The rotor drives gas through a 600 L/s vacuum pump. It turns at 24,000 rpm, anticlockwise from above, at up to 120 °C. Heights are from its shaft seat.

Shaft: 16.05 mm up to +23 mm; a 26 mm nut seats at +26 mm. Inside stand a bearing seat, 57 mm wide up to −1.5 mm, and its flange with screw heads, 94 mm up to −14.5 mm.

Six fixed vane rows have undersides at −21, −11, −1, 12.5, 26 and 55.5 mm. In pairs, they are 3.4, 4.8 and 10.6 mm tall, with bores of 127, 103 and 55 mm. Around them is a 184 mm bore up to +88 mm.

Below, gas is dragged through two grooved sleeves: one of 150.9 mm bore from −150.2 to −30.2 mm, and one 135.3 mm outside up to −42.2 mm.

It is balanced in place and pulled off for new bearings. Build 300 yearly.

Blades and drum are one piece of 7075-T6, so no joint has to hold at 229 m/s. It is turned, and the blades are milled on five axes.

Seven rows run between and beside the six fixed ones, at least 1.2 mm away. The two upper rows have 16 long blades each, at 66° at the root and 33° at the tip, for speed. The three lowest have 36 short ones, at 26° to 19°, for compression.

Below them a smooth drum runs between the sleeves. Spin gives it 2,810 x 180² = 91 MPa of hoop stress. Running, it should grow 0.12 mm more in radius than the sleeves, so the outer gap is 0.45 mm at rest and the inner 0.35 mm.

The hollow reaches up round the bearing seat. The 16 mm hub bore shrinks on the shaft by 0.05 mm. Six M5 holes on top take the puller and trim weights; six M4 holes lower down take the rest.

The model, in build123d:

```python
"""Rotor. It turns anticlockwise seen from the inlet, and the blades' upper edges lead.

The model's z = 0 is the drum's foot, and the shaft seat is at z = 150.2. The Z_ constants are heights over the pump's feet.
"""

from collections import namedtuple
from itertools import accumulate
from math import radians, sin
from build123d import *

PITCH = {3: 0.5, 4: 0.7, 5: 0.8, 6: 1, 8: 1.25, 12: 1.75, 16: 2}
Tap = namedtuple("Tap", "d depth")
Z_SHOULDER = 357
NOSE_H = 4
Stage = namedtuple("Stage", "rows root height blades twist gap vanes angle")  # twist: the blades' slope at root and tip
LOWER = Stage(rows=2, root=134, height=4, blades=36, twist=(26, 19), gap=6, vanes=28, angle=20)
MIDDLE = Stage(rows=2, root=110, height=6, blades=32, twist=(42, 29), gap=7.5, vanes=30, angle=37)
UPPER = Stage(rows=2, root=62, height=16, blades=16, twist=(66, 33), gap=13.5, vanes=17, angle=45)
STAGES = [stage for stage in (LOWER, MIDDLE, UPPER) for _ in range(stage.rows)]
ROTOR_D, BLADE_T, BLADE_GAP, HUB_STEP = 182, 0.8, 1.2, 10
STATOR_T = 0.8
Z_STACK = Z_SHOULDER - NOSE_H - sum(stage.height + stage.gap for stage in STAGES)
*STATOR_Z, Z_STACK_TOP = accumulate([stage.height + stage.gap for stage in STAGES], initial=Z_STACK)
DRUM_D = 150
DRUM_BORE = 136
DRAG_H = 120
Z_DRAG_TOP = Z_STACK - LOWER.height - LOWER.gap + STATOR_T
Z_DRAG = Z_DRAG_TOP - DRAG_H
Z_HUB = 268
Z_NUT = 294
COLUMN_D = 94
TOP_BOSS = 57
HUB_BORE = 16
BELL_D, RECESS_D, PULLER_PCD, PULLER_TAP, TRIM_TAP = COLUMN_D + 6, 30, 42, Tap(5, 7), Tap(4, 7)
PULLER_AT = PolarLocations(PULLER_PCD / 2, 6).locations
DOWN = (Align.CENTER, Align.CENTER, Align.MAX)


def side(angle, radius, z):
    """A face on the side of the pump, with its z pointing outward."""
    return Rot(0, 0, angle) * Pos(radius, 0, z) * Plane.YZ.location


TRIM_HOLES = [side(angle, (LOWER.root - HUB_STEP) / 2, Z_STACK - BLADE_GAP + LOWER.gap / 2 - Z_DRAG) for angle in range(0, 360, 60)]


def half_section(*corners):
    """A sketch to revolve, from (diameter, height) corners."""
    with BuildSketch(Plane.XZ) as sketch:
        with BuildLine():
            Polyline([(d / 2, z) for d, z in corners], close=True)
        make_face()
    return sketch.sketch


def ring(bore, d, z, height, mode=Mode.ADD):
    revolve(half_section((bore, z), (d, z), (d, z + height), (bore, z + height)), Axis.Z, mode=mode)


def recess(bore, d, z, height):
    ring(bore, d, z, height, Mode.SUBTRACT)


def tap_drill(tap, pitch=None):
    """Diameter and depth of the hole under a blind thread."""
    pitch = pitch or PITCH[tap.d]
    return round(tap.d - pitch + 0.01, 1), tap.depth + 1.6 * pitch


def tapped(places, tap, face, pitch=None):
    core, depth = tap_drill(tap, pitch)
    with Locations([face * place for place in places]):
        Cylinder(tap.d / 2, tap.depth, align=DOWN, mode=Mode.SUBTRACT)
        Cylinder(core / 2, depth, align=DOWN, mode=Mode.SUBTRACT)


def above(z):
    return Pos(0, 0, z)


def rotor_rows():
    """Each blade row's stage and the height of its underside over the drum's foot."""
    rows = [(LOWER, Z_STACK - LOWER.height)] + [(stage, z + stage.gap) for stage, z in zip(STAGES, STATOR_Z)]
    return [(stage, z - BLADE_GAP - Z_DRAG) for stage, z in rows]


def rotor_hollow():
    """From the drum's foot to the hub"""
    hub = Z_HUB - Z_DRAG
    return [(DRUM_BORE, 0), (DRUM_BORE, DRAG_H - 10), (BELL_D, DRAG_H + 6), (BELL_D, hub - 12), (TOP_BOSS + 8, hub - 12), (TOP_BOSS + 8, hub), (0, hub)]


def rotor_bell():
    """The drag drum, a disc for each blade row, and the hub"""
    with BuildPart() as rotor:
        ring(HUB_BORE, DRUM_D, 0, DRAG_H)
        ring(HUB_BORE, LOWER.root, 0, Z_STACK - BLADE_GAP - Z_DRAG)
        for stage, z in rotor_rows()[1:]:
            ring(HUB_BORE, stage.root - HUB_STEP, z - stage.gap, stage.gap)
            ring(HUB_BORE, stage.root, z, stage.height)
        revolve(half_section((0, 0), *rotor_hollow()), Axis.Z, mode=Mode.SUBTRACT)
        recess(0, RECESS_D, Z_NUT - Z_DRAG, Z_STACK_TOP - Z_NUT)
    return rotor.part


with BuildPart() as rotor:
    add(rotor_bell())
    tapped(PULLER_AT, PULLER_TAP, above(Z_STACK_TOP - BLADE_GAP - Z_DRAG))  # for the puller, and the upper plane's trim weights
    tapped(TRIM_HOLES, TRIM_TAP, Pos())  # for the lower plane's trim weights
    for stage, z in rotor_rows():
        with BuildPart(mode=Mode.PRIVATE) as blade:  # without the cutter's fillet at the root
            for x, angle in zip((stage.root / 2 - 0.5, ROTOR_D / 2 + 0.5), stage.twist):
                with BuildSketch(Plane.YZ.offset(x)), Locations((0, z + stage.height / 2)):
                    Rectangle(stage.height / sin(radians(angle)), BLADE_T, rotation=angle)
            loft(ruled=True)
            ring(0, ROTOR_D, z, stage.height, Mode.INTERSECT)
        with PolarLocations(0, stage.blades):
            add(blade.part)

result = rotor.part
```
